This is the top, back and floor of a battery cabinet on the left leg of a field robot. Ten are needed a year.

x runs along travel from the cabinet's middle, heights are from its middle, and depth is from the back's outer face.
- End walls close it at x = ±377. They are 300 high.
- A door frame, 754 × 296 × 3, is welded inside the front edge, with its outer face at depth 156.
- An equipment plate with battery, 11 kg in all, hangs on seven M6 screws through the back, each with a bonded sealing washer under its head outside, at (-100, 100), (55, 100), (330, 100), (-220, 23), (-220, -100), (55, -100) and (330, -100). Expect shocks of 3 g.
- The cabinet stands on a shelf with 28 mm holes at depth 30. Three cables come up through those at x = -350, -315 and -280. A breather goes at x = 315. Both kinds of fitting have M16 threads.

Rain and mud reach it; the finished cabinet must hold IP54.

Every seam is a possible leak, so top, back and floor are one sheet with two bends. Only the ends and the door frame are left to weld. 5052 folds and welds well. The sheet is 2 mm thick with a 2 mm inside radius.

The shell is 754 mm long and 300 high, and its top and floor reach to depth 156, level with the door frame's face. The frame's 296 mm fits between them.

At 3 g the 11 kg pull with about 320 N, or 46 N on each of the seven screws, which 2 mm sheet takes. Their holes are 6.6 mm.

The three cable holes and the breather's hole are 16.2 mm, for M16 threads, and sit over the shelf's openings. With all of them in the floor, the top has no hole for rain to find. The laser cuts everything in the flat, and the cabinet is brushed and anodised after welding.

The part in FreeCAD (millimetres):

```python
"""Left cabinet shell, about the middle of the back's outer face. y points down, so height h is at y = -h and the floor at y = +150; z is the depth."""

import FreeCAD as App
import Part
from FreeCAD import Vector

CLEAR = {3: 3.4, 4: 4.5, 5: 5.5, 6: 6.6, 8: 9}  # clearance holes by thread
SHEET = 2
THICK_SHEET = 3
BEND_R = 2
EDGE_BREAK = 0.3
CABINET_X = 379
CABINET_H = 300
SHELL_DEPTH = 156
GLAND_HOLE_D = 16.2  # M16 x 1.5 gland
FLOOR_GLANDS = [(x, 30) for x in (-350, -315, -280)]
VENT = (315, 30)  # in the floor
WALL_SCREWS = [(-100, 100), (55, 100), (330, 100), (-220, 23), (-220, -100), (55, -100), (330, -100)]

end_x = CABINET_X - SHEET


def rounded(inset, radius):
    """A block as long as the shell, inset from its outer faces, with its two back edges rounded."""
    y = CABINET_H / 2 - inset
    block = Part.makeBox(2 * end_x, 2 * y, SHELL_DEPTH - inset, Vector(-end_x, -y, inset))
    back_edges = [
        e for e in block.Edges
        if abs(e.CenterOfMass.x) < 1e-3 and abs(e.CenterOfMass.z - inset) < 1e-3
    ]
    return block.makeFillet(radius, back_edges)


def break_edges(sheet, size):
    """Chamfers the cut edges on both faces of the sheet."""
    edges = []
    for e in sheet.Edges:
        c = e.CenterOfMass
        at_cut = abs(abs(c.x) - end_x) < 1e-3 or abs(c.z - SHELL_DEPTH) < 1e-3
        if at_cut and e.Length > THICK_SHEET:
            edges.append(e)
    return sheet.makeChamfer(size, edges)


shell = rounded(0, BEND_R + SHEET).cut(rounded(SHEET, BEND_R))
shell = break_edges(shell, EDGE_BREAK)

holes = [Part.makeCylinder(CLEAR[6] / 2, 3 * SHEET, Vector(x, -h, -SHEET)) for x, h in WALL_SCREWS]
holes += [
    Part.makeCylinder(GLAND_HOLE_D / 2, 3 * SHEET, Vector(x, CABINET_H / 2 - 2 * SHEET, z), Vector(0, 1, 0))
    for x, z in FLOOR_GLANDS + [VENT]
]

result = shell.cut(holes)
Part.show(result)
```
